Strings are stopped against this board on a tenor banjo with a 590 mm scale and 18 frets. It is glued to a flat neck 39 mm wide, and closes a channel there that holds a truss rod. All lengths run from the nut, which stands against one end. At the other end a metal hoop of 146.9 mm radius, centred 541.1 mm from the nut, has to lift out past it.

The fret wire has a tang 0.5 mm thick and 1.5 mm deep, 0.8 mm over its barbs. Position markers are discs 5.8 mm across and 2 mm thick, midway behind frets 3, 5, 7, 9, 15 and 17, with a pair 21 mm apart at the twelfth. Fingers wear the surface and sweat on it. The yearly need is 40.

Rosewood stands up to fingers and needs only oil. The blank is milled 5 mm thick and 39 mm wide, to match the neck.

Fret n lies at 590 × (1 − 2^(−n/12)), which puts the twelfth at 295 mm and the last at 381.4 mm. The board ends at 393 mm on its centreline, in a hollow of 148.1 mm radius. That leaves 1.2 mm to the hoop at the playing surface.

The fret slots are sawn straight across, 0.6 mm wide and 2 mm deep. The 0.5 mm tang slides in, its barbs bite 0.1 mm into each wall, and 0.5 mm is left below for glue. Under each slot 3 mm of wood remains.

Marker pockets are 6 mm across and 2 mm deep, so the discs finish flush with 0.1 mm of glue room all round. The whole underside, which is glued to the neck, is masked from the oil like the slots and pockets, because glue would not hold on it.

The part in CadQuery (millimetres):

```python
"""Fingerboard."""

import cadquery as cq

POT_R = 279.4 / 2  # standard 11 inch head seat
RIM_WALL = 15
SKIN = 0.3
HOOP_PLAY, HOOP_ROOM = 0.6, 1.2  # over the skin, and to heel and fingerboard, so that it lifts off past them
HOOP_IN = POT_R + SKIN + HOOP_PLAY
HOOP_BAND = 3.3
HOOP_GROOVE = 2
HOOP_LIP = 1
HOOP_OUT = HOOP_IN + HOOP_BAND + HOOP_GROOVE + HOOP_LIP
RELIEF_R = HOOP_OUT + HOOP_ROOM
SCALE, FRETS, NECK_W, BOARD_L, BOARD_END_R = 590, 18, 39, 393, RELIEF_R
BOARD_T = 5
FRET_YS = [-SCALE * (1 - 2 ** (-n / 12)) for n in range(FRETS + 1)]
SLOT_W = 0.6
SLOT_DEPTH = 2
DOT_D = 6
DOT_T = 2
DOT_PAIR = 21
DOT_FRETS = [(0, 3), (0, 5), (0, 7), (0, 9), (-DOT_PAIR / 2, 12), (DOT_PAIR / 2, 12), (0, 15), (0, 17)]
DOTS = [(x, (FRET_YS[n - 1] + FRET_YS[n]) / 2) for x, n in DOT_FRETS]

top = cq.Workplane("XY", origin=(0, 0, BOARD_T))

board = (
    cq.Workplane("XY", origin=(0, -BOARD_L - RIM_WALL, 0))
    .box(NECK_W, BOARD_L + RIM_WALL, BOARD_T, centered=(True, False, False))
    .copyWorkplane(top)
    .pushPoints([(0, -BOARD_L - BOARD_END_R)])
    .circle(BOARD_END_R)
    .cutThruAll()
    .copyWorkplane(top)
    .pushPoints([(0, y) for y in FRET_YS[1:]])
    .rect(NECK_W, SLOT_W)
    .cutBlind(-SLOT_DEPTH)
    .copyWorkplane(top)
    .pushPoints(DOTS)
    .hole(DOT_D, DOT_T)
)

result = board
```
